We need the sheet for a servo rotor's core: 100 to a motor, a million a year.

The core sits on a shaft seat of 36.05, knurled, with a keyway 4.1 wide and 1.8 deep. Outside, it carries eight bonded magnets, each 23.5 wide, 50 long, flat underneath with a 0.4 chamfer along both long edges, which clears inside corners of up to 0.3 radius, and 7 thick at the middle, whose crests must lie at radius 38.2 from the shaft's axis. Glass yarn is wound over them afterwards. The magnets must land at equal spacing without a fixture for each, and the sheets must line up while they are bonded into a pack. Peak torque is 14.4 N m and top speed 3,000 rpm.

Magnet crests at radius 38.2, less 7 mm of magnet, put the flats at 31.2 from the axis. The sheet is therefore an octagon, 62.4 across flats. Between the flats stand low ridges, cut off at a 69.2 circle. They rise about 1.3 mm beside each magnet and leave it 0.1 of play per side, enough to set the spacing while the adhesive cures. They stay well below the crests, so the yarn rests on the magnets.

A tab 4 wide and 1.5 high in the 36 mm bore lines the sheets up in the bonding fixture, then runs in the shaft's keyway with 0.1 of side play. Torque thus has a positive stop behind the press fit.

At a million a year the sheet is stamped, with bore, tab and outline in one stroke so that they stay true to each other. The 0.5 mm electrical steel has bonding varnish on it, and 13.2 mm of iron under each flat returns the flux.

The model, in FreeCAD:

```python
"""Rotor lamination. Its tab lines the sheets up while they are bonded into a pack, and then runs in the shaft's keyway."""

import math

import FreeCAD as App
import Part
from FreeCAD import Vector

SHEET_T = 0.5
SLOT_R = 0.3
MAGNETS = 8
CORE_AF = 62.4
CORE_D = 69.2
CORE_BORE = 36
CORE_TAB_W = 4
CORE_TAB_H = 1.5
MAGNET_W = 23.5
MAGNET_T = 7
MAGNET_PLAY = 0.1


def bore_with_tab():
    r = CORE_BORE / 2
    x = CORE_TAB_W / 2
    root = math.sqrt(r**2 - x**2)
    tip = r - CORE_TAB_H
    xc = x - SLOT_R
    yc = tip + SLOT_R
    d = SLOT_R * math.sqrt(0.5)
    edges = [
        Part.Arc(Vector(-x, root, 0), Vector(0, -r, 0), Vector(x, root, 0)).toShape(),
        Part.LineSegment(Vector(x, root, 0), Vector(x, yc, 0)).toShape(),
        Part.Arc(Vector(x, yc, 0), Vector(xc + d, yc - d, 0), Vector(xc, tip, 0)).toShape(),
        Part.LineSegment(Vector(xc, tip, 0), Vector(-xc, tip, 0)).toShape(),
        Part.Arc(Vector(-xc, tip, 0), Vector(-xc - d, yc - d, 0), Vector(-x, yc, 0)).toShape(),
        Part.LineSegment(Vector(-x, yc, 0), Vector(-x, root, 0)).toShape(),
    ]
    return Part.Face(Part.Wire(edges)).extrude(Vector(0, 0, SHEET_T))


lamination = Part.makeCylinder(CORE_D / 2, SHEET_T).cut(bore_with_tab())

slot_w = MAGNET_W + 2 * MAGNET_PLAY
slot = Part.makeBox(MAGNET_T, slot_w, SHEET_T, Vector(CORE_AF / 2, -slot_w / 2, 0))
slot = slot.makeFillet(SLOT_R, [e for e in slot.Edges if abs(e.Length - SHEET_T) < 1e-6])
for i in range(MAGNETS):
    lamination = lamination.cut(slot.rotated(Vector(0, 0, 0), Vector(0, 0, 1), i * 360 / MAGNETS))

result = lamination
Part.show(result)
```
